Please close the cable opening in a switchgear panel's floor, so that damp air and small animals from the cable trench stay out.

The opening is 310 × 70 mm, in a flat sheet. Three round cables pass through it in a row, one in the middle and one 120 mm to each side. Depending on the site they are 28 to 40 mm thick, and they are pulled up from below after the panel is in place. The seal lies on top of the sheet and should fit every cable without cutting on site.

From the middle cable there are 174 mm to a partition on the left, and 80 mm to bolts in front and an earth bar behind.

Nothing presses on it but the cables, which hardly move once strapped. Rooms are at -5 to 40 °C. Six a row, 900 a year.

A range of cables has to fit one seal, so the seal stretches. I cut it from 3 mm EPDM sheet, which stays elastic at -5 °C and stands damp. A flat outline with three holes needs only a rule die, not a mould.

The holes are 24 mm. A 28 mm cable stretches them by 17% and a 40 mm cable by 67%, so even the thinnest cable is gripped all round. Beside the thickest, 35 - 20 = 15 mm of free rubber remains up to the opening's edge.

The plate is 340 × 100 mm. That laps the opening by 15 mm on every side, enough to bond it to the floor sheet, and it leaves 4 mm to the partition. Corners are rounded to 10 mm so that they don't start to peel.

The model, in build123d:

```python
"""Cable seal. Bonded over the floor's opening; it stretches round the cables"""

from build123d import *

BUSHING_U = (120, 0, -120)
CUT = Mode.SUBTRACT
UP = (Align.CENTER, Align.CENTER, Align.MIN)


def peg(d, z0, z1, *places, mode=Mode.ADD):
    """Round, along z, at places (x, y)."""
    with Locations(*[(x, y, z0) for x, y in places or [(0, 0)]]):
        Cylinder(d / 2, z1 - z0, align=UP, mode=mode)


def drill(d, z0, z1, *places):
    peg(d, z0, z1, *places, mode=CUT)


def flat_plate(w, h, t, r):
    """A plate with rounded corners, its underside in z = 0."""
    with BuildPart() as plate:
        with BuildSketch():
            RectangleRounded(w, h, r)
        extrude(amount=t)
    return plate.part


with BuildPart() as seal:
    add(flat_plate(2 * BUSHING_U[0] + 100, 100, 3, 10))
    drill(24, 0, 3, *[(u, 0) for u in BUSHING_U])

result = seal.part
```
